A strain wave reducer joins a robot's outer link to its inner link, and we need the flange between reducer and inner link. Heights count up from the inner link's machined seat, which is 101 mm across and sunk 0.5 mm into painted metal.

- Link: 40 mm bore; eight M6 screws from below on a 54 mm circle, first at 22.5 degrees, reaching 8.5 mm up; a 5 mm dowel 42 mm from the axis, at 180 degrees.
- Reducer: 90 mm brim seated at 17, its face flat in to 67 mm across; twelve M3 screws on an 84 mm circle, first at 15 degrees, reaching 8 mm down.
- Outer link, turning: underside at 15, with a 100 mm bore round the reducer. Its stop pin, 16 mm across and 67 mm from the axis, hangs down to 5.
- On the axis: a 28 × 40 × 7 lip seal from 9 to 16. Under it lies a cable guide with a 39.8 mm collar from 3 to 9 and a 31.85 mm body going down.

Peak torque is 73 N m, tilt about 25 N m at rest. The reducer's grease must stay in. The rim is visible. 500 a year.

Everything here is concentric, so I turn it from C45 and then drill it. Steel gives the small M3 threads strength over 8 mm, and nickel protects the visible rim.

A 39.97 mm pilot, 5 mm long, centres the flange in the link. At 73 N m each M6 carries 73 / (8 × 0.027) = 338 N sideways and each M3 only 145 N, so friction between the clamped faces can hold both joints.

The contact face is 100 mm across. Outside it the flange steps up 1 mm, which keeps the rim 0.5 mm off the paint. The rim is 116 mm across and ends at 14, so it covers the outer link's 100 mm bore with a 1 mm running gap. The stop pin passes 59 mm from the axis, 1 mm outside the rim, so the rim can't be wider. A raised lip centres the brim.

For the grease, a groove 2.7 mm wide and 1.5 mm deep takes a 71 × 2 O-ring inside the M3 circle. The 40 mm bore holds the lip seal, and its shoulder at 3 traps the guide's collar. All threads are blind.

The model, in CadQuery:

```python
"""Elbow output flange."""

import math
import cadquery as cq

PLAY = 0.03
LEAD_IN = 0.5
PITCH = {3: 0.5, 4: 0.7, 5: 0.8, 6: 1, 8: 1.25, 10: 1.5, 32: 1.5}  # M32 is a fine thread, not used here
CORE = {3: 2.5, 4: 3.3, 5: 4.2, 6: 5, 8: 6.8, 10: 8.5, 32: 30.5}


def ring(circle, count, first=0):
    """Places on a bolt circle."""
    turns = [math.radians(first + 360 * k / count) for k in range(count)]
    return [(circle / 2 * math.cos(t), circle / 2 * math.sin(t)) for t in turns]


ELBOW = dict(screw=3, ring_d=90, ring_circle=84, flange_d=116, flange_h=14, o_ring=71)
RING_SCREWS = 12
FLANGE_T, FLANGE_LIP, FLANGE_FACE_D, FLANGE_PILOT_D, FLANGE_PILOT_H, FLANGE_BORE = 17, 1.5, 100, 40, 5, 32
FLANGE_BOLTS = ring(54, 8, 22.5)
FLANGE_DOWEL = (-42, 0)
DOWEL_D = 5
CORD = 2
GROOVE_W = 2.7
GROOVE_H = 1.5
FLANGE_SEAL = (28, 40, 7)
GUIDE_SEAT_Z = 3
FLANGE_THREAD = 10
RING_THREAD = {4: 6.5, 3: 9}
DOWEL_DEPTH = 8


def tan(degrees):
    return math.tan(math.radians(degrees))


def chamfered(profile):
    """The (radius, z) corners of a turned profile given as (diameter, z) or (diameter, z, chamfer)."""
    plain = [cq.Vector(p[0] / 2, p[1]) for p in profile]
    points = []
    for k, (p, given) in enumerate(zip(plain, profile)):
        neighbours = (plain[k - 1], plain[(k + 1) % len(plain)])
        points += [p + (n - p).normalized() * given[2] for n in neighbours] if len(given) > 2 else [p]
    return [(p.x, p.y) for p in points]


def turned(profile):
    return cq.Workplane("XZ").polyline(chamfered(profile)).close().revolve(360, (0, 0, 0), (0, 1, 0))


def sleeve(bore, d, z0, z1):
    return [(bore, z0), (d, z0), (d, z1), (bore, z1)]


def drill_depth(size, depth):
    return depth + 2 * PITCH[size]


def tapped_hole(size, depth):
    """A metric thread down from the surface; a blind one is drilled two pitches deeper."""
    bottom, core = -drill_depth(size, depth), CORE[size]
    tail = [(core, -depth), (core, bottom), (0, bottom - core / 2 * tan(20))]
    return turned([(0, 0), (size, 0), (size, -depth), *tail]).val()


def ring_screws(gear):
    return ring(gear["ring_circle"], RING_SCREWS, 180 / RING_SCREWS)


def output_flange_profile(gear):
    ring_d, flange_d, flange_h = gear["ring_d"], gear["flange_d"], gear["flange_h"]
    lip, top, pilot = ring_d + 6, FLANGE_T + FLANGE_LIP, FLANGE_PILOT_D - PLAY
    return [(FLANGE_BORE, -FLANGE_PILOT_H, LEAD_IN), (pilot, -FLANGE_PILOT_H, LEAD_IN), (pilot, 0), (FLANGE_FACE_D, 0), (FLANGE_FACE_D, 1),
            (flange_d, 1, LEAD_IN), (flange_d, flange_h, LEAD_IN), (lip, flange_h), (lip, top, LEAD_IN), (ring_d, top, LEAD_IN),
            (ring_d, FLANGE_T), (FLANGE_SEAL[1], FLANGE_T, 1), (FLANGE_SEAL[1], GUIDE_SEAT_Z), (FLANGE_BORE, GUIDE_SEAT_Z)]


gear = ELBOW

top_face = cq.Workplane("XY", origin=(0, 0, FLANGE_T))
from_below = cq.Workplane(cq.Plane(origin=(0, 0, 0), xDir=(1, 0, 0), normal=(0, 0, -1)))
ring_thread = tapped_hole(gear["screw"], RING_THREAD[gear["screw"]])
bolt_thread = tapped_hole(6, FLANGE_THREAD)
groove_d = gear["o_ring"] + CORD

flange = (
    turned(output_flange_profile(gear))
    .cut(turned(sleeve(groove_d - GROOVE_W, groove_d + GROOVE_W, FLANGE_T - GROOVE_H, FLANGE_T)))
    .copyWorkplane(top_face)
    .pushPoints(ring_screws(gear))
    .cutEach(lambda place: ring_thread.moved(place), True)
    .copyWorkplane(from_below)
    .pushPoints(FLANGE_BOLTS)
    .cutEach(lambda place: bolt_thread.moved(place), True)
    .copyWorkplane(from_below)
    .pushPoints([FLANGE_DOWEL])
    .hole(DOWEL_D, DOWEL_DEPTH)
)

result = flange
```
